A desk has a shallow case with drawers, and this upright closes each end of it. Two are needed per desk, 6,000 a year, and one part for both ends would save stock. Datum: centre of the inner face, x along the depth, y up.

- Top and bottom panels, 500 deep, lie at y = ±61.
- Bolts stand down from the top at x = ±192, with heads for 15 mm cam locks 34 below it. Dowels of 8 mm stand 19 out of both panels at x = 0 and ±160. Screws of 4 x 45 come up through the 18 mm bottom at x = ±128. All lie 9 behind the inner face.
- A drawer slide, 35 high and 350 long, lies on the inner face along y = 0. It starts 22 behind the front edge, with holes 36, 164 and 292 from its front end for 3 x 16 screws through a 1.5 web.
- It carries half a loaded drawer, about 40 N, and its share of 50 kg on the top.
- Visible and black; no edge-banding machine.

Both ends can share one part if its drilling is the same from front to back. The slide's holes fall at x = -192, -64 and 64. Adding one at 192 makes the row symmetrical, so the panel fits left or right and one pilot stays empty.

I choose 18 mm MDF, 500 x 122, routed, primed and lacquered, with edges rounded to 1 mm. The fittings' line 9 mm in is then the middle of the edge, which leaves equal board on each side of the bores.

The cam pockets are 15 across and 13.5 deep, opening inward, so 4.5 mm of board keeps the outside unbroken. At 34 from the top edge they end 2 mm above the slide. Dowel holes are 21 deep, 2 more than the dowels need. The lower edge has 2.8 mm pilots 28 deep for screws that reach 27.

The model, in OpenSCAD:

```openscad
// Side. Symmetric from front to back, so it serves at either end.

$fn = 96;

DEPTH = 500;
BOARD = 18;
OPENING = 122;
EDGE_R = 1;
GAP = 2;
SETBACK = 2;
FACE_Y = SETBACK - DEPTH / 2;
FIRST_HOLES = [36, 164, 292];
BOX_Y = FACE_Y + BOARD;
RUNNER_Y = BOX_Y + GAP;
CAM_D = 15;
CAM_DEPTH = 13.5;
CAM_BORE = 8;
CAM_EDGE = 34;
DOWEL_D = 8;
DOWEL_HOLE = 21;
// along the depth
CAM_YS = [-192, 192];
DOWEL_YS = [-160, 0, 160];
SCREW_YS = [-128, 128];
PILOT = [[3, 2], [3.5, 2.5], [4, 2.8]];  // drills for wood screws
CASE_SCREW_D = 4;
CASE_SCREW_L = 45;
RUNNER_SCREW_D = 3;
RUNNER_SCREW_L = 16;
BOTH = [-1, 1];
EPS = 0.01;

// Ball with vertices on all three axes, so the board keeps its full size
module ball(r) {
    rotate_extrude()
        intersection() {
            circle(r);
            translate([0, -r]) square([r, 2 * r]);
        }
}

// Board with every edge rounded, its inner face at z = 0
module board() {
    hull()
        for (x = BOTH, y = BOTH, z = [-BOARD + EDGE_R, -EDGE_R])
            translate([x * (DEPTH / 2 - EDGE_R), y * (OPENING / 2 - EDGE_R), z])
                ball(EDGE_R);
}

// Blind holes into the inner face, at z = 0
module bore_face(xs, y, d, depth) {
    for (x = xs)
        translate([x, y, -depth])
            cylinder(d = d, h = depth + EPS);
}

// Blind holes into the long edge at +Y (side 1) or -Y (side -1), at mid-thickness
module bore_edge(xs, side, d, depth) {
    for (x = xs)
        translate([x, side * (OPENING / 2 + EPS), -BOARD / 2])
            rotate([side * 90, 0, 0])
                cylinder(d = d, h = depth + EPS);
}

// An upright panel is dowelled along both edges, cam-locked to the top and screwed to the bottom
module edge_joints(cams, dowels, screws) {
    bore_face(cams, OPENING / 2 - CAM_EDGE, CAM_D, CAM_DEPTH);
    bore_edge(cams, 1, CAM_BORE, CAM_EDGE);
    for (s = BOTH)
        bore_edge(dowels, s, DOWEL_D, DOWEL_HOLE);
    bore_edge(screws, -1, lookup(CASE_SCREW_D, PILOT), CASE_SCREW_L - BOARD + 1);
}

pilots = [for (x = FIRST_HOLES, s = BOTH) s * (RUNNER_Y + x)];

module side() {
    difference() {
        board();
        bore_face(pilots, 0, lookup(RUNNER_SCREW_D, PILOT), RUNNER_SCREW_L - 1);
        edge_joints(CAM_YS, DOWEL_YS, SCREW_YS);
    }
}

side();
```
